Two posts of 40 × 40 × 4 mm box section, in mild steel, stand one behind the other on a rake's hitch beam. The rear one is pulled forward by a link and needs support from the front one and the beam. Please design the piece between them.

Datum: the beam's top, at the rear face of the front post. The rear post's front face is 230 mm behind it. The beam's top is level for the first 157 mm and then falls away at 21.5°, so the rear post's foot lies 29 mm below the datum at its front face. The link pulls with 5.4 kN, 215 mm above the datum. Moving channels run along the outer sides of both posts, their lower edges 131 mm above the datum. It lives outdoors; 300 a year.

Unsupported, the rear post would bend at its foot with 5.4 kN × 244 mm = 1.32 kN·m. Over its modulus of 5,800 mm³ that is 227 MPa, almost the yield of mild steel. A shear plate between the posts shortens the free length.

I make it 77 mm high. The lever above it is then 138 mm and the post's stress 128 MPa, and 54 mm stays free under the channels. The plate is a plain rectangle, 230 × 77 mm, laser-cut from 6 mm S235, welded to both posts and to the level part of the beam, and painted with them. Where the beam falls away the lower edge simply bridges the gap.

If the 157 mm along the beam carried the whole 1.16 kN·m by itself, it would see 47 MPa. The 77 mm edge at the rear post is the weaker section. If it passed on the whole pull, with no help from the post's foot, it would bend with 5.4 kN × 176.5 mm = 0.95 kN·m. That is 161 MPa, and 12 MPa of compression makes it 173 MPa. Mild steel yields at 235 MPa, so 6 mm is enough. The plate also has two 6.6 mm holes.

The model, in CadQuery:

```python
"""Web plate, drawn flat: x runs back toward the rear post, y runs up.

The origin is the rectangle's centre, 115 mm behind the brief's datum and 38.5 mm above it.
"""

import cadquery as cq

PLATE = 6
SMALL = 40
M6_HOLE = 6.6
FRONT_POST_X = 95
REAR_POST_X = 365
WEB_H = 77
WEB_HOLES = [(-78, -15), (38, 2)]

result = (
    cq.Workplane("XY")
    .box(REAR_POST_X - FRONT_POST_X - SMALL, WEB_H, PLATE, centered=(True, True, False))
    .faces(">Z")
    .workplane(origin=(0, 0, PLATE))
    .pushPoints(WEB_HOLES)
    .hole(M6_HOLE)
)
```
